The base is the fixed half of a car's belt tensioner. Bolted to the engine, it houses a torsion spring and friction damper. Datum: pivot axis z, engine face at z = 36; angles run anticlockwise, seen from the engine.

- Engine: M8 screws on the pivot and at (0, -51.5); peg 8 across, 4 high, at (26, 1).
- Pivot shaft: 14.02 mm seat, shoulder at z = 24, end flared from z = 34.8.
- Spring: radius 22.5 to 28.5, top at z = 27.6; its end pushes 1,550 N at (25.5, -5).
- Damper pad: rubs with 1,550 N at radius 33.5, z = -4.4 to 4.8.
- Seal ring: sits at z = 5, radius 36.7 to 38.4.
- Spring support: lines the wall from 50 to 135 degrees, and the last coil pushes it outward with 1,550 N at 90 degrees, z = 23; its 2.5 mm tab passes the wall near 75 degrees, z = 11.2 to 25.
- Arm: stops at 114 and 138 degrees, radius 39.2 to 44.5, 100 N m; its pivot bush's flange, 35 mm across, turns in the spring room up to z = 23.
- Lock pin: 5 mm, radius 42, -102 degrees, 910 N.
- Water must drain.
- 200,000 a year.

Cup, ear, stop lug and pin column in one piece, 200,000 times a year, call for pressure die casting, in A380 aluminium. Spring room and pin hole are cored along the pivot axis.

The pad must rub evenly, so its 67 mm drum and the 14 mm shaft seat are machined in one holding. The drum runs on as a thin skirt to z = -5, below the rim, because the pad reaches down to -4.4. Above it the room tapers by 2 degrees for the core.

An abutment in the ceiling takes the spring's end, and two ribs seat its last coil. The stop lug sees 100 N m / 0.042 m = 2.4 kN and is 24 degrees wide.

The pin's column is 14 mm across and shifted 1 mm toward the loaded side, which leaves about 5 mm of wall in line with the load. Some 40 degrees off that line, the hollow for the ear's screw and washer thins the wall to 1.9 mm. Its hole has a lead-in, so the pin doesn't bear on the edge. A window through the cup's engine side drains it.

The model, in CadQuery:

```python
"""Base."""

import cadquery as cq
from math import acos, asin, cos, degrees, hypot, radians, sin, tan

TRAVEL = 42  # from the free stop to the lift stop, clockwise from the engine side
DRAFT = 1.5
MOUNT_Z = 36  # the face that lies on the engine
RIM_Z, RIM_R = 5, 38.4
SKIRT_Z, SKIRT_R, SKIRT_DRAFT = -5, 36.4, 6  # carries the seal ring, and runs on into the arm's recess
SKIRT_GAP = (66, 87)  # lets the spring support's tab pass
WAIST_Z, WALL_DRAFT, SEAM = 8, 1, 0.4  # parting line round the cup, and the step at it
SHOULDER_Z, SHOULDER_R, DOME_Z = 28, 35, 33.5
PAD_R, LEDGE_R, LEDGE_Z = 16, 18, 33  # centre pad, and the ledge at its foot
DRUM_R, DRUM_Z, DRUM_LEAD = 33.5, 5.6, 0.6  # bore on which the friction pad rubs
ROOM_R, ROOM_DRAFT, CEILING_Z = 32.8, 2, 28  # spring room
POST_R, POST_Z, VAULT_Z = 13.5, 24, 31  # boss that holds the shaft
RELIEF_ANGLES = (-54, -127)  # the wall is relieved inside where the ear's flanks join it
EAR_Y, EAR_R = -51.5, 12.3
EAR_BOTTOM, EAR_PARTING, EAR_TOP, EAR_DRAFT = 20.5, 26.5, 31.5, 3
EAR_HOLE = 8.8  # at its waist; for a cap screw ISO 4762 M8 on a 16 mm washer, fitted and removed with the arm unpinned
RAMPS = (-25, -137)  # where the ear's two flanks start to fall at 45 degrees
SEAM_ANGLE, SEAM_FALL = -24, 1.1  # start and slope of the parting line under the near ramp
SEAM_SHIFT = 3  # offset of the drafted band above that line
EAR_POCKET, EAR_FLOOR = [(4.3, -39.3), (10.5, -53), (21.5, -35.3)], 27.5  # the ear is cored from below
EAR_CORES = [((-18.3, -41.5), 2.5), ((-11.3, -50.1), 1.6), ((1.8, -41), 1.7)]  # centre and radius
LOBE_AT, LOBE_R = (-15.5, -42.5), 7  # swelling on the ear's far flank
SOCKET_AT, SOCKET_R, SOCKET_HOLE, SOCKET_DEPTH = (26, 1), 8.5, 9.2, 5  # blind locating boss
SOCKET_FOOT, SOCKET_DRAFT = 12, 6  # its flank runs out down the cup's wall
PLATEAU, PLATEAU_Z = [(2, 12), (-3, 27), (11, 32), (25, 23), (32, 9), (20, 2)], 32.5  # flat for the part number
DENT, DENT_DEPTH = [(-6, -25), (1, -37), (15, -37), (25, -29), (14, -18)], 1.4  # shallow hollow at the ear's root
RIB_ANGLE, WEB_ANGLE, GUSSET_ANGLE, GUSSET_SLOPE = -105, 8, -46, 25
MARK_ANGLE, MARK_AT, MARK_SLOPE = -147, (22, 0, 31.2), 13.5  # round mark of the die's insert on the dome
WINDOW_AT, WINDOW_SIZE, WINDOW_FLOOR = (32.3, -114), (9.5, 8), 23  # drain; (radius, angle)
DIMPLE_AT, DIMPLE_R, DIMPLE_DEPTH = (-16.5, -21.5), 3, 1.4  # beside the drain
LOCK_R, LOCK_ANGLE, LOCK_HOLE = 42, -60, 6.5  # the fitter's hardened 5 mm pin through arm and base holds the arm lifted
COLUMN_R, COLUMN_SHIFT, COLUMN_BLEND = 7, 1, 2.5
LOCK_SEAT, LOCK_LEAD = 6.1, 1  # the column's hole narrows behind a lead-in, so that the pin doesn't bear on its edge
WASHER_ROOM = 8.6  # radius to which the column's foot is hollowed round the ear's screw
STOP_ANGLES, STOP_INNER, STOP_OUTER, STOP_Z, STOP_ROOT = (114, 138), 39.2, 44.5, 0.5, 20  # the base's stop lug, for 100 N m on the spanner
BUSH_FLANGE = 35
SEAT_D = 14
FLARE_Z = 34.8
WIRE = 6
COIL_R = 25.5
COILS = 4
PITCH = 6.5
LEG = 5
BASE_SEATS = (100, 200)
COIL_Z = CEILING_Z - 0.4 - WIRE / 2 - COILS * PITCH  # centre of the wire at the arm's end, at angle 0
COIL_END = -360 * COILS % 360  # angle of the base's end
TAB_ANGLE = 22
TAB_OFFSET = 28
TAB_END = 29.5
TAB_THICK = 2.5
TAB_TOP = 25


def polar(r, angle):
    return r * cos(radians(angle)), r * sin(radians(angle))


def lean(height, angle=DRAFT):
    return height * tan(radians(angle))


def nearest(x, y):
    return cq.selectors.NearestToPointSelector((x, y, 0))


def sector(inner, outer, start, end):
    middle = (start + end) / 2
    wire = (
        cq.Workplane()
        .moveTo(*polar(inner, start))
        .lineTo(*polar(outer, start))
        .threePointArc(polar(outer, middle), polar(outer, end))
        .lineTo(*polar(inner, end))
        .threePointArc(polar(inner, middle), polar(inner, start))
        .close()
    )
    return cq.Sketch().face(wire.val())


def turned(points, at=(0, 0)):
    """Solid of revolution about an upright axis, from (radius, height) or (radius, height, corner radius)."""
    section = cq.Sketch().polygon([p[:2] for p in [*points, points[0]]])
    for r, z, corner in (p for p in points if len(p) == 3):
        section = section.vertices(nearest(r, z)).fillet(corner).reset()
    return cq.Workplane("YZ").placeSketch(section).revolve().translate((*at, 0))


def pin(at, radius, mouth, floor, draft=3.5):
    """A blind cored hole."""
    return turned([(0, mouth), (radius, mouth), (radius - lean(abs(floor - mouth), draft), floor, 0.8), (0, floor)], at)


def cored_hole(radius, bottom, waist, top, at=(0, 0)):
    """A through hole left by two tapered pins that meet at its waist."""
    return turned([(0, bottom), (radius + lean(waist - bottom, 2), bottom), (radius, waist), (radius + lean(top - waist, 2), top), (0, top)], at)


def drafted(sketch, z, height, draft=DRAFT, angle=0, edge=0):
    """The sketch at level z, drawn up or down with draft, its far edge rounded."""
    body = cq.Workplane(origin=(0, 0, z)).placeSketch(sketch).extrude(height, taper=draft)
    if edge:
        body = body.faces(">Z" if height > 0 else "<Z").edges().fillet(edge)
    return body.rotate((0, 0, 0), (0, 0, 1), angle)


def drafted_sector(inner, outer, start, end, z, height):
    """A sector at level z, drawn up or down with draft: a wedge within a conical ring."""
    corners = [polar(inner / 2, start), polar(2 * outer, start), polar(2 * outer, end), polar(inner / 2, end)]
    wedge = drafted(cq.Sketch().polygon([*corners, corners[0]]), z, height)
    inset = lean(abs(height))
    return wedge.intersect(turned([(inner, z), (outer, z), (outer - inset, z + height), (inner + inset, z + height)]))


def rounded(points, radius):
    return cq.Sketch().polygon([*points, points[0]]).vertices().fillet(radius).reset()


def oblong(x0, x1, y0, y1, radius=0.8):
    return rounded([(x0, y0), (x1, y0), (x1, y1), (x0, y1)], radius)


def sloped(body, angle, at, slope):
    """The body tilted outward, set at that place, and turned about the base's axis."""
    return body.rotate((0, 0, 0), (0, 1, 0), slope).translate(at).rotate((0, 0, 0), (0, 0, 1), angle)


def new_edges(whole, *parts):
    """The edges along which the parts meet."""
    old = cq.Compound.makeCompound([e for part in parts for e in part.edges().vals()])
    return whole.edges().filter(lambda e: old.distance(cq.Vertex.makeVertex(*e.positionAt(0.5).toTuple())) > 0.001)


def blended(body, feature, radius):
    """The two as one, with a fillet where they meet."""
    return new_edges(body.union(feature), body, feature).fillet(radius)


def wall_r(z):
    """Radius of the cup's outside below the parting line."""
    return RIM_R + lean(z - RIM_Z, WALL_DRAFT)


def wire_z(turn):
    """Height of the spring wire's centre, so many degrees from the arm's end."""
    return COIL_Z + PITCH * turn / 360


def ramp_plane(angle, z, fall):
    """Plane through the radius at that angle and height, falling to its left (to its right if negative)."""
    return cq.Plane(origin=(0, 0, z), xDir=(*polar(1, angle), 0), normal=(*polar(fall, angle + 90), 1))


def ear_outline(inset):
    cup_r = wall_r(EAR_PARTING)
    flank = degrees(asin((EAR_R - cup_r) / EAR_Y))
    cup, end = cup_r - inset, EAR_R - inset
    x, y = polar(end, -flank)
    wire = (
        cq.Workplane()
        .moveTo(*polar(cup, -flank))
        .threePointArc((0, cup), polar(cup, 180 + flank))
        .lineTo(-x, EAR_Y + y)
        .threePointArc((0, EAR_Y - end), (x, EAR_Y + y))
        .close()
    )
    return cq.Sketch().face(wire.val())


def seam_band():
    """What the upper die takes off the wall between the near ramp and the parting line that falls with it."""
    band = hypot(wall_r(EAR_PARTING) - SEAM, SEAM_SHIFT)
    ring = turned([*[(band + lean(EAR_PARTING - z, EAR_DRAFT), z) for z in (MOUNT_Z, 0)], (45, 0), (45, MOUNT_Z)], polar(-SEAM_SHIFT, RAMPS[0] + 90))
    above = cq.Workplane(ramp_plane(SEAM_ANGLE, EAR_PARTING, SEAM_FALL)).rect(300, 300).extrude(150)
    return ring.intersect(drafted(sector(PAD_R, 42, RAMPS[0] - 4, RAMPS[0] + 45), 0, MOUNT_Z, 0)).intersect(above)


def ramp(angle, side):
    """What lies over the ear where it falls away, to the left (1) or right (-1) of the radius at that angle."""
    plane = cq.Plane(origin=(0, 0, EAR_TOP), xDir=(*polar(1, angle + 90), 0), normal=(*polar(1, angle), 0))
    section = (
        cq.Sketch()
        .polygon([(0, 0), (60 * side, -60), (60 * side, 5), (-5 * side, 5), (-5 * side, 0), (0, 0)])
        .vertices(nearest(0, 0))
        .fillet(6)
        .reset()
    )
    return cq.Workplane(plane).placeSketch(section).extrude(70, both=True)


def make_ear():
    """The long ear with its bolt boss, and the skirt that ties it to the cup."""
    foot = EAR_R - SEAM + 0.12
    boss = turned([(0, EAR_PARTING), (foot, EAR_PARTING), (foot - lean(MOUNT_Z - EAR_PARTING, EAR_DRAFT), MOUNT_Z, 0.8), (0, MOUNT_Z)], (0, EAR_Y))
    plate = drafted(ear_outline(SEAM), EAR_PARTING, EAR_TOP - EAR_PARTING, EAR_DRAFT, edge=1.2)
    return (
        blended(plate, boss, 2.5)
        .union(drafted(ear_outline(0.08), EAR_PARTING, EAR_BOTTOM - EAR_PARTING))
        .union(turned([(0, RIM_Z), (RIM_R, RIM_Z), (wall_r(EAR_PARTING), EAR_PARTING), (0, EAR_PARTING)]))
        .cut(ramp(RAMPS[0], 1))
        .cut(ramp(RAMPS[1], -1))
        .cut(seam_band())
        .union(turned([(0, EAR_BOTTOM), (LOBE_R - 0.2, EAR_BOTTOM), (LOBE_R, EAR_PARTING), (LOBE_R - 0.3, EAR_TOP - 0.5, 1.2), (0, EAR_TOP - 0.5)], LOBE_AT))
        .cut(drafted(rounded(DENT, 5), EAR_TOP, -DENT_DEPTH, 64, edge=3))
    )


def spring_room():
    """The inside of the cup, round the post, the spring's abutment and the ribs that seat its last coil."""
    room = turned([(0, SKIRT_Z), (DRUM_R + DRUM_LEAD, SKIRT_Z), (DRUM_R, SKIRT_Z + DRUM_LEAD), (DRUM_R, DRUM_Z),
                   (ROOM_R, DRUM_Z), (ROOM_R - lean(CEILING_Z - DRUM_Z, ROOM_DRAFT), CEILING_Z, 4.5), (COIL_R - WIRE / 2, CEILING_Z, 5),
                   (POST_R + lean(VAULT_Z - POST_Z, 3), VAULT_Z, 2), (POST_R, POST_Z), (0, POST_Z)])
    foot = CEILING_Z + 0.1 - WIRE
    abutment = oblong(BUSH_FLANGE / 2 + 1.5, DRUM_R + 2, -LEG - 5.5, -LEG + 0.12, 1)
    ribs = [drafted(abutment, VAULT_Z, foot - VAULT_Z, DRAFT, COIL_END)]
    for turn in BASE_SEATS:
        seat = wire_z(360 * COILS + 3 - turn) + WIRE / 2
        ribs.append(drafted(oblong(8, DRUM_R + 2, -1.8, 1.8, 1.6), VAULT_Z, seat - VAULT_Z, 3, COIL_END + turn, edge=0.5))
    for rib in ribs:
        room = new_edges(room.cut(rib), room, rib).fillet(0.6)
    for angle in RELIEF_ANGLES:
        room = room.union(pin(polar(ROOM_R - 9.05, angle), 9, DRUM_Z, CEILING_Z - 0.3, 0.8))
    return room


def tab_slot():
    """The slot runs aslant through the wall, and squarely through the thin skirt."""
    half = TAB_THICK / 2 + 0.15 + lean(TAB_TOP, 1)
    slot = drafted(oblong(6, TAB_END + 3, TAB_OFFSET - half, TAB_OFFSET + half), 0, TAB_TOP + 0.1, 1, TAB_ANGLE)
    return slot.union(drafted_sector(DRUM_R - 2, SKIRT_R + 1, *SKIRT_GAP, SKIRT_Z, RIM_Z - SKIRT_Z))


def window():
    (r, angle), (length, width) = WINDOW_AT, WINDOW_SIZE
    return drafted(oblong(r - length / 2, r + length / 2, -width / 2, width / 2, 1.5), MOUNT_Z, WINDOW_FLOOR - MOUNT_Z, 3, angle, edge=0.8)


def lock_column():
    """Blended into the cup on both sides, and hollowed for the ear's screw and washer."""
    angle = LOCK_ANGLE - TRAVEL + degrees(COLUMN_SHIFT / LOCK_R)
    root = RIM_R - 0.2
    half = degrees(acos((root**2 + LOCK_R**2 - COLUMN_R**2) / (2 * root * LOCK_R)))
    corners = polar(root, angle - half), polar(root, angle + half)
    wire = (
        cq.Workplane()
        .moveTo(*polar(root, angle - 18))
        .threePointArc(polar(root, angle - 13), corners[0])
        .threePointArc(polar(LOCK_R + COLUMN_R, angle), corners[1])
        .threePointArc(polar(root, angle + 13), polar(root, angle + 18))
        .close()
    )
    outline = cq.Sketch().face(wire.val())
    for corner in corners:
        outline = outline.vertices(nearest(*corner)).fillet(COLUMN_BLEND).reset()
    washer = cq.selectors.BoxSelector((-WASHER_ROOM, EAR_Y - WASHER_ROOM, -1), (WASHER_ROOM, EAR_Y + WASHER_ROOM, 1))
    outline = outline.push([(0, EAR_Y)]).circle(WASHER_ROOM, mode="s").reset().vertices(washer).fillet(0.8).reset()
    return drafted(outline, RIM_Z, EAR_BOTTOM + 1 - RIM_Z, -DRAFT)


def stop_lug():
    upper, lower = [drafted_sector(DRUM_R - 1, STOP_OUTER, *STOP_ANGLES, WAIST_Z, z - WAIST_Z) for z in (STOP_ROOT, STOP_Z)]
    return upper.union(lower).intersect(
        turned([(STOP_INNER + lean(RIM_Z), 0), (STOP_INNER, RIM_Z), (0, RIM_Z), (0, STOP_ROOT + 1), (SHOULDER_R, STOP_ROOT + 1),
                (STOP_OUTER + 1, WAIST_Z + 1), (STOP_OUTER + 1, 0)])
    )


def make_base_body():
    """The base without the shaft seat, which is drilled and reamed."""
    lock, waist = polar(LOCK_R, LOCK_ANGLE - TRAVEL), wall_r(WAIST_Z)
    cup = turned([(0, SKIRT_Z), (SKIRT_R - lean(RIM_Z - SKIRT_Z, SKIRT_DRAFT), SKIRT_Z), (SKIRT_R, RIM_Z, 0.5), (RIM_R, RIM_Z), (waist, WAIST_Z), (waist - SEAM, WAIST_Z),
                  (SHOULDER_R, SHOULDER_Z, 4), (PAD_R - 2, DOME_Z), (0, DOME_Z)])
    socket = turned([(0, SOCKET_FOOT), (SOCKET_R + lean(MOUNT_Z - SOCKET_FOOT, SOCKET_DRAFT), SOCKET_FOOT), (SOCKET_R, MOUNT_Z, 0.8), (0, MOUNT_Z)], SOCKET_AT)
    base = (
        make_ear()
        .union(blended(cup, socket, 2))
        .union(turned([(0, EAR_TOP - 1), (LEDGE_R + 2.5, EAR_TOP - 1), (LEDGE_R, LEDGE_Z, 1), (PAD_R + 0.3, LEDGE_Z, 0.8), (PAD_R, MOUNT_Z, 0.8), (0, MOUNT_Z)]))
        .union(drafted(rounded(PLATEAU, 7), SHOULDER_Z - 1, PLATEAU_Z - SHOULDER_Z + 1, 18, edge=2))
    )
    # ribs from the centre pad: a broad one toward the drain, a web to the locating boss, and a sloping gusset
    gusset = drafted(oblong(-1.5, 13, -2.8, 2.8, 2), -4, 4, 10, edge=1.5)
    base = (
        base.union(drafted(oblong(12, 28.5, -3.4, 3.4, 3.2), SHOULDER_Z + 1, 5.5, 8, RIB_ANGLE, edge=2))
        .union(drafted(oblong(12, 20.5, -2, 2, 1.3), SHOULDER_Z + 3, 4.2, 8, WEB_ANGLE, edge=0.6))
        .union(sloped(gusset, GUSSET_ANGLE, (PAD_R, 0, MOUNT_Z - 0.3), GUSSET_SLOPE))
    )
    # lock column under the ear, and the cored stop lug
    base = (
        base.union(lock_column())
        .union(stop_lug())
        .cut(drafted(oblong(RIM_R - 1.4, STOP_OUTER - 2.2, -5.5, 5.5, 1.5), STOP_ROOT, WAIST_Z + 0.5 - STOP_ROOT, 3, sum(STOP_ANGLES) / 2, edge=0.6))
        .cut(spring_room())
        .cut(tab_slot())
        .cut(window())
        .cut(turned([(0, RIM_Z), (LOCK_HOLE / 2, RIM_Z), (LOCK_SEAT / 2, RIM_Z + LOCK_LEAD),
                     (LOCK_SEAT / 2 - lean(EAR_FLOOR - RIM_Z - LOCK_LEAD), EAR_FLOOR, 0.8), (0, EAR_FLOOR)], lock))
    )
    for at, r in EAR_CORES:
        base = base.cut(pin(at, r, EAR_BOTTOM, EAR_FLOOR))
    mark = turned([(0, 0), (4, 0), (4.8, 1.2), (0, 1.2)])
    return (
        base.cut(drafted(rounded(EAR_POCKET, 1.6), EAR_BOTTOM, EAR_FLOOR - EAR_BOTTOM, 3.5, edge=0.8))
        .cut(cored_hole(EAR_HOLE / 2, EAR_BOTTOM, EAR_PARTING, MOUNT_Z, (0, EAR_Y)))
        .cut(pin(SOCKET_AT, SOCKET_HOLE / 2, MOUNT_Z, MOUNT_Z - SOCKET_DEPTH))
        .cut(pin(DIMPLE_AT, DIMPLE_R + 0.5, EAR_TOP + 1, EAR_TOP - DIMPLE_DEPTH, 25))
        .cut(sloped(mark, MARK_ANGLE, MARK_AT, MARK_SLOPE))
    )


result = (
    make_base_body()
    .copyWorkplane(cq.Workplane(origin=(0, 0, MOUNT_Z)))
    .pushPoints([(0, 0)])
    .cskHole(SEAT_D, SEAT_D + 2 * (MOUNT_Z - FLARE_Z), 90)
)
```
